Small balancing robot, two driven wheels, 20,000 tyres a year. The robot weighs about 190 g loaded and rolls on smooth floors and carpet. To catch a lean of 15 degrees, each tyre must push along the floor with 0.27 of the weight on it, in either direction and without slipping.

The tyre goes on an ABS rim, 28 mm across and 6 mm wide. Round the middle of the rim runs a rib 0.8 high, 2 wide at its foot and 1 at its crest. The tyre is put on by hand, must not turn or creep off, and should cover the rim's edges.

For floor clearance and overall height the outside must be between 31 and 38 mm. Smooth rolling matters, since the controller feels every bump. A landing puts 55 N on each tyre.

Natural rubber grips smooth floors well above the 0.27 needed and stretches easily, so I compression-mould the tyre in it. The outside is 34 mm, in the middle of the range.

The bore is moulded at 27 mm. On the 28 mm rim it stretches by 3.7 %, which holds it against turning, and a groove to match the rib holds it sideways. At 6.5 wide it overhangs the rim by 0.25 on each side, which covers the edges; the bore's lips are flared.

The tread is crowned by 0.5 mm, so the wheel runs on its middle. Each side has 72 cross grooves, 0.7 wide. They are 0.35 deep at the tyre's middle and 0.45 halfway to the side, as their floor is straight under the crown. The two rows are offset by half a pitch, 0.74 mm at the outside. A groove on one side therefore always faces solid tread on the other, and the tyre doesn't drop into its own pattern. The mould parts between the rows.

The model, in CadQuery:

```python
"""Tyre."""

import cadquery as cq

TYRE_D, TYRE_W, TYRE_CROWN, TYRE_EDGE = 34, 6.5, 0.5, 0.4
GROOVES, GROOVE_W, GROOVE_DEPTH = 72, 0.7, 0.35
RIM_D, RIM_W = 28, 6
RIB_H, RIB_W = 0.8, 2  # keeps the tyre on the rim
TYRE_STRETCH, TYRE_FLARE = 1, 0.6  # the tyre's bore is so much under the rim, between flared lips; it is drawn as moulded, not stretched

rim, side, crown = (RIM_D - TYRE_STRETCH) / 2, TYRE_W / 2, TYRE_D / 2
shoulder, lip, seat_z = crown - TYRE_CROWN, RIM_D / 2, RIM_W / 2 - TYRE_FLARE

outline = (
    cq.Workplane("XY")
    .polyline([(shoulder, side), (lip, side), (lip, RIM_W / 2), (rim, seat_z), (rim, RIB_W / 2), (rim + RIB_H, RIB_W / 4), (rim + RIB_H, -RIB_W / 4),
               (rim, -RIB_W / 2), (rim, -seat_z), (lip, -RIM_W / 2), (lip, -side), (shoulder, -side)])
    .threePointArc((crown, 0), (shoulder, side))
    .close()
)
section = cq.Sketch().face(outline.val()).vertices(">X").fillet(TYRE_EDGE).reset()
tyre = cq.Workplane("XZ").placeSketch(section).revolve(360, (0, 0, 0), (0, 1, 0))

groove = (
    cq.Workplane("XZ")
    .polyline([(crown - GROOVE_DEPTH, 0), (crown + GROOVE_DEPTH, 0), (crown + GROOVE_DEPTH, side + TYRE_EDGE), (shoulder - GROOVE_DEPTH, side + TYRE_EDGE)])
    .close()
    .extrude(GROOVE_W / 2, both=True)
)
upper = groove.val()
lower = groove.rotate((0, 0, 0), (1, 0, 0), 180).val()

# two rows, half a pitch apart
for tool, start in ((upper, 90 / GROOVES), (lower, -90 / GROOVES)):
    row = cq.Workplane("XY").polarArray(0, start, 360, GROOVES).eachpoint(lambda loc: tool.moved(loc))
    tyre = tyre.cut(row)

result = tyre
```
